- Clamps the inner rings of two thrust bearings on a ball screw, and must stay tight through years of reversing at 3,000 rpm.
- Datum: the outer face of the last inner ring.
- Shaft: M8 x 1 from the datum to 10 mm; a coupling may start there.
- Inner ring: 12.5 mm across at its face; the outer ring starts at 18 mm and must not be touched.
- Housing: a 17 mm bore surrounds the first 2.5 mm, and dust should not enter there. Beyond it there is open access from above and both sides.
- A fitter turns the nut with a 13 mm spanner.
- It is locked by an M3 x 3 set screw on a brass pad 1 mm thick, which spares the thread.
- Thrust: 540 N. Number: 1,200 a year.

Squareness comes first: if the face is not true to the thread, tightening bends the shaft. Thread and clamping nose are therefore turned in one chucking, from C45 bar.

The nut is 9 long, 1 short of the coupling. A relief of 8.5 x 1 at the nose clears the thread's run-out on the shaft and leaves 8 of thread. The nose is 12 across and 0.5 high, so only the inner ring is pressed.

Next comes a round rim of 16.5, which turns in the 17 bore with a gap of 0.25 against dust. The 13 mm flats start 3.5 from the nose, 1 mm outside the bore, where the spanner can reach them.

The set screw's M3 hole runs in through the round side, between the flats, where the wall is (16.5 - 8) / 2 = 4.25 thick. Pad and screw together take 4, so nothing stands out as it spins.

The part in build123d (millimetres):

```python
"""Locknut. Its nose at z = 0 presses on the inner ring, its rim turns in the housing's bore, and its flats stand out of the housing's wall."""

from build123d import *

LEAD_IN = 0.3
M3 = 3
JOURNAL_D = 8
COLLAR_D = 16.5
COLLAR_NOSE_D = 12
COLLAR_NOSE_L = 0.5
LOCKNUT_L, LOCKNUT_FLATS, LOCKNUT_FLAT_L = 9, 13, 5.5  # for a 13 spanner
LOCKNUT_RELIEF_D, LOCKNUT_RELIEF_L = 8.5, 1  # clear of the thread's run-out
SET_SCREW_AT = LOCKNUT_L - LOCKNUT_FLAT_L / 2


class Turned(BasePartObject):
    """A solid of revolution about z from its (radius, z) corners."""

    def __init__(self, *corners, mode=Mode.ADD):
        outline = Face(Wire.make_polygon([(r, 0, z) for r, z in corners]))
        super().__init__(Solid.revolve(outline, 360, Axis.Z), mode=mode)


with BuildPart() as nut:
    Turned((0, LOCKNUT_RELIEF_L), (LOCKNUT_RELIEF_D / 2, LOCKNUT_RELIEF_L), (LOCKNUT_RELIEF_D / 2, 0), (COLLAR_NOSE_D / 2, 0), (COLLAR_NOSE_D / 2, COLLAR_NOSE_L),
           (COLLAR_D / 2, COLLAR_NOSE_L), (COLLAR_D / 2, LOCKNUT_L - LEAD_IN), (COLLAR_D / 2 - LEAD_IN, LOCKNUT_L), (0, LOCKNUT_L))
    with BuildSketch(Plane.XY.offset(LOCKNUT_L)):
        Circle(COLLAR_D)
        Rectangle(2 * COLLAR_D, LOCKNUT_FLATS, mode=Mode.SUBTRACT)
    extrude(amount=-LOCKNUT_FLAT_L, mode=Mode.SUBTRACT)
    Hole(JOURNAL_D / 2)  # M8 x 1
    with Locations(Pos(0, 0, SET_SCREW_AT) * Rot(0, 90, 0)):
        Cylinder(M3 / 2, COLLAR_D, align=(Align.CENTER, Align.CENTER, Align.MIN), mode=Mode.SUBTRACT)

result = nut.part
```
